- Links a latch lever to the lid of an outdoor box, and is the latch's spring.
- Datum: the lever's eyes when shut; x away from the box's side, z towards the lid (mm).
- Eyes: 2.2 mm holes in two cheeks, 20.6 apart inside and 23 outside.
- A box lug, 20 wide, fills the space between the cheeks down to z 2.
- The lever turns on a rivet at x -0.8, z 8.5, whose 5.2 mm heads stand 1.8 proud of the cheeks. When shut, the eyes have swung past centre.
- Seat on the lid: a trough 4 wide centred near x -9, its floor at z 26.5. A hook 21 long closes its outer side.
- The lid's edge stands at x -4.5 between eyes and seat.
- Pull when shut: more than the seal's 50 N, and never above 150 N.
- Has to go on after lever and lid are fitted.

A straight link would be too stiff: a few tenths of a millimetre of tolerance would swing the pull from nothing to far too much. This loop must go round the lid's edge anyway, so its legs run up outside and crank inward by about 10 mm. The crank bends and acts as the spring.

At 150 N each leg carries 75 N, up to 8.6 mm off the line of pull at the rounded bend. In 2 mm wire that is 75 x 8.6 / 0.785 = 820 MPa. The worst comes just before, as the lever passes centre: eyes and seat are then 0.2 mm further apart than when shut. The loop gives about 0.5 mm at 150 N, so this adds some 60 N, and each leg carries 105 N: 105 x 8.6 / 0.785 = 1150 MPa, which calls for hard-drawn 301 spring wire. The loop is formed a little short, so that it is stretched when shut; the pull has to be measured.

The legs stand 29.5 mm apart, clear of lever and hook and 0.45 mm off the rivet's heads, and leave the bar straight for 23.5 mm over the 21 mm hook. The ends turn in by 8 mm and reach 3.5 mm past the cheeks, behind the lug. They are spread by hand and spring into the eyes. All bends share one 3 mm radius, for one tool on the wire former.

The model, in FreeCAD:

```python
"""Latch loop. Drawn about its eyes, latched; it is made shorter, and takes up the give of lid and lug too"""

from math import radians, sin, tan

import FreeCAD as App
import Part
from FreeCAD import Vector

FLANGE_FRONT = 130
PIVOT = (128.7, 112)
EYE = (0.8, -8.5)
WIRE = 2
LOOP_X = 120.5
LOOP_WIDTH = 29.5
LOOP_R = 3
LOOP_END = 8
LOOP_LEAN = 2
LOOP_LEG = FLANGE_FRONT + WIRE / 2 - PIVOT[1] - EYE[1]
LOOP_CRANK = PIVOT[0] + EYE[0] - LOOP_X


def fillet_polyline(points, radius):
    """Wire through the points, with its inner corners rounded"""
    edges = []
    start = points[0]
    for before, corner, after in zip(points, points[1:], points[2:]):
        u = (before - corner).normalize()
        v = (after - corner).normalize()
        angle = u.getAngle(v) / 2
        setback = radius / tan(angle)
        arc_start = corner + u * setback
        arc_end = corner + v * setback
        arc_middle = corner + (u + v).normalize() * (radius / sin(angle) - radius)
        edges.append(Part.makeLine(start, arc_start))
        edges.append(Part.Arc(arc_start, arc_middle, arc_end).toShape())
        start = arc_end
    edges.append(Part.makeLine(start, points[-1]))
    return Part.Wire(edges)


y = LOOP_WIDTH / 2
half = [
    Vector(0, y - LOOP_END, 0),
    Vector(0, y, 0),
    Vector(LOOP_LEG * tan(radians(LOOP_LEAN)), y, LOOP_LEG),
    Vector(-LOOP_CRANK, y, LOOP_LEG),
]
path = fillet_polyline(half + [Vector(p.x, -p.y, p.z) for p in reversed(half)], LOOP_R)
profile = Part.Wire([Part.makeCircle(WIRE / 2, half[0], Vector(0, 1, 0))])
loop = path.makePipeShell([profile], True, False)

result = loop
Part.show(result)
```
